- The upright of a water-ski tow pylon. Heights are from its lower end.
- Lower end: sits on a 35 mm collar whose spigot is cut to suit the bore.
- Brace lugs: two, fixed for good to the outside, 55 degrees each side of astern. Their pins are at 930 mm, 42 mm from the axis.
- Upper end, at 1,042 mm: a rope head's flange rests on it. The head's shank is 28.03 mm across and 45 mm long and must not rock. A 6 mm pin crosses it 17 mm below the end.
- Load: 2,000 N sideways, up to 39 mm above the upper end. The braces hold the post at the lugs.
- Salt water; carried by one person.
- 2,000 needed yearly.

The rope's pull acts 151 mm above the lug pins, so the post bends most there: 2,000 × 151 = 302 N·m. A 35 × 4 mm tube has a section modulus of 2,720 mm³ and sees 111 MPa. Stainless 316 yields at 205 MPa annealed, so the heat of welding on the lugs does no harm. The tube weighs 3.2 kg.

It is a stock size, sawn to 1,042 mm, drilled in a jig and polished.

A raw bore is too rough a seat for a shank that mustn't rock. The top 47 mm is therefore bored and honed to 28 mm, which makes a 0.03 mm press fit and leaves 2 mm beyond the shank. The wall there is still 3.5 mm. A small countersink leads the shank in, and a 6 mm cross hole takes the pin.

The model, in CadQuery:

```python
"""Post."""

import cadquery as cq

HEIGHT = 1143                                   # of the whole pylon, over the boat's floor
EDGE = 1                                        # the countersink's diameter over the seat's
SOCKET_TOP = 34                                 # height over the floor of the face under the post's collar
POST_D = 35
POST_WALL = 4
SEAT_D, SEAT_L = 28, 47                         # honed for the head's shank
STUD_COLLAR = 8
FLANGE_H = 13
JOURNAL_H = 34
CAP_H = 12
CROSS_D = 6
CROSS_DROP = 17
POST_Z = SOCKET_TOP + STUD_COLLAR
CAP_Z = HEIGHT - CAP_H
SPOOL_Z = CAP_Z - JOURNAL_H
HEAD_Z = SPOOL_Z - FLANGE_H
POST_L = HEAD_Z - POST_Z

cross_hole = (
    cq.Workplane("XZ", origin=(0, 0, POST_L - CROSS_DROP))
    .circle(CROSS_D / 2)
    .extrude(POST_D, both=True)
)

post = (
    cq.Workplane("XY")
    .circle(POST_D / 2)
    .circle(POST_D / 2 - POST_WALL)
    .extrude(POST_L)
    .faces(">Z")
    .workplane(origin=(0, 0, POST_L))
    .cskHole(SEAT_D, SEAT_D + EDGE, 90, depth=SEAT_L)
    .cut(cross_hole)
)

result = post
```
